- Sets how fast trapped air leaves the end of an air cylinder; the user turns it with a 3 mm hexagon key.
- All depths run down from the housing's top face.
- Seat: sharp edge of a 2 mm hole, 14.5 mm deep.
- Thread in the housing: M5 x 0.5 from 7.8 to 13.7 mm, the last 1.5 mm being tap run-out.
- Above it: smooth bore 6.5 mm, from 3.2 to 7.8 mm, for an O-ring of 1 mm cord.
- A retaining ring with a 5.4 mm hole lies from 1.0 to 3.2 mm and must stop the needle after three turns.
- It may never stand above the top face.
- Air up to about 21 bar, grease, -10 to +60 °C.
- 12,000 a year, two to a cylinder.

A small round part with a fine thread and a cone is bar work: brass C360, turned in one chucking, with the socket drilled and broached. Brass runs well in an aluminium thread.

The cone grows from 1.4 to 2 mm over 1.8 mm. The first turn lifts it 0.5 mm and opens 0.5 mm²; three turns open 1.4 mm². That is slow enough to set by hand.

The thread starts 2.6 mm above the seating line, and the collar's underside lies 7 mm above it. Both leave 0.3 mm, so the cone seats before the thread meets the run-out or the collar bottoms. The collar's top shoulder meets the ring after 1.5 mm, which is three turns.

The O-ring groove is 4.9 mm across, which squeezes the cord by 20 %. Its drag keeps the setting. Air at 21 bar lifts with 33 mm² x 2.1 = 70 N, which the thread carries. The 5.2 mm head stays 0.8 mm below the face when fully open.

The part in build123d (millimetres):

```python
"""Cushion needle, with z = 0 where its cone meets the seat, 14.5 mm below the housing's top face, and +z toward that face."""

import math
from build123d import *

KEY_PLAY, PILOT_OVER = 0.06, 0.1  # hexagon sockets and their pilot holes, over the key's size
RETAINER_SUNK = 1
RETAINER_L = 2.2
RETAINER_DEPTH = RETAINER_SUNK + RETAINER_L
NEEDLE_BORE_D = 6.5
NEEDLE_BORE_DEPTH = 7.8
NEEDLE_THREAD, NEEDLE_PITCH, NEEDLE_THREAD_DEPTH = 5, 0.5, 13.7  # as deep as the tap's tip goes
NEEDLE_TAP_LEAD = 3 * NEEDLE_PITCH
SEAT_D, SEAT_DEPTH = 2, 14.5
NEEDLE_TURNS = 3
NEEDLE_TIP_D, NEEDLE_CONE_L = 1.4, 1.8
NEEDLE_CLEAR = 0.3  # the cone seats before the thread meets the tap's run-out or the collar bottoms
NEEDLE_THREAD_Z = SEAT_DEPTH - NEEDLE_THREAD_DEPTH + NEEDLE_TAP_LEAD + NEEDLE_CLEAR
NEEDLE_ROOT_D = SEAT_D + (SEAT_D - NEEDLE_TIP_D) * NEEDLE_THREAD_Z / NEEDLE_CONE_L
NEEDLE_COLLAR_D, NEEDLE_COLLAR_Z = NEEDLE_BORE_D - 0.15, SEAT_DEPTH - NEEDLE_BORE_DEPTH + NEEDLE_CLEAR
NEEDLE_SHOULDER_Z = SEAT_DEPTH - RETAINER_DEPTH - NEEDLE_TURNS * NEEDLE_PITCH
NEEDLE_RELIEF_D, NEEDLE_RELIEF_W, NEEDLE_CHAMFER = 4.3, 1, 0.3
NEEDLE_GROOVE_D = 4.9
NEEDLE_GROOVE_W = 1.5
NEEDLE_LAND = 0.5
NEEDLE_GROOVE_Z = NEEDLE_COLLAR_Z + NEEDLE_LAND
NEEDLE_HEAD_D, NEEDLE_TOP_Z = 5.2, 12.2
NEEDLE_KEY, NEEDLE_KEY_L, NEEDLE_PILOT_L = 3, 2.5, 3


def tan(degrees):
    return math.tan(math.radians(degrees))


def drill_point(d, angle=140):
    return d / 2 / tan(angle / 2)


def section(points):
    """A half section in the XZ plane, through (x, z) points."""
    return Face(Wire.make_polygon([(x, 0, z) for x, z in points]))


def stepped_hole(steps):
    """A hole down from z = 0, through (diameter, depth) points."""
    outline = [(0, 0), *[(d / 2, -depth) for d, depth in steps]]
    if steps[-1][0]:
        outline.append((0, -steps[-1][1]))
    return Solid.revolve(section(outline), 360, Axis.Z)


def hexagon(key):
    return RegularPolygon((key + KEY_PLAY) / 2, 6, major_radius=False)


collar, thread, pilot = NEEDLE_COLLAR_D / 2, NEEDLE_THREAD / 2, NEEDLE_KEY + PILOT_OVER
relief_z = NEEDLE_COLLAR_Z - NEEDLE_RELIEF_W
socket = stepped_hole([(pilot, 0), (pilot, NEEDLE_PILOT_L), (0, NEEDLE_PILOT_L + drill_point(pilot))])
with BuildPart() as needle:
    revolve(section([
        (0, -NEEDLE_CONE_L), (NEEDLE_TIP_D / 2, -NEEDLE_CONE_L), (NEEDLE_ROOT_D / 2, NEEDLE_THREAD_Z),
        (thread - NEEDLE_CHAMFER, NEEDLE_THREAD_Z), (thread, NEEDLE_THREAD_Z + NEEDLE_CHAMFER), (thread, relief_z), (NEEDLE_RELIEF_D / 2, relief_z), (NEEDLE_RELIEF_D / 2, NEEDLE_COLLAR_Z),
        (collar, NEEDLE_COLLAR_Z), (collar, NEEDLE_GROOVE_Z), (NEEDLE_GROOVE_D / 2, NEEDLE_GROOVE_Z), (NEEDLE_GROOVE_D / 2, NEEDLE_GROOVE_Z + NEEDLE_GROOVE_W), (collar, NEEDLE_GROOVE_Z + NEEDLE_GROOVE_W),
        (collar, NEEDLE_SHOULDER_Z), (NEEDLE_HEAD_D / 2, NEEDLE_SHOULDER_Z), (NEEDLE_HEAD_D / 2, NEEDLE_TOP_Z), (0, NEEDLE_TOP_Z)]), Axis.Z)
    with Locations((0, 0, NEEDLE_TOP_Z)):
        add(socket, mode=Mode.SUBTRACT)
    with BuildSketch(Plane.XY.offset(NEEDLE_TOP_Z)):
        hexagon(NEEDLE_KEY)
    extrude(amount=-NEEDLE_KEY_L, mode=Mode.SUBTRACT)

result = needle.part
```
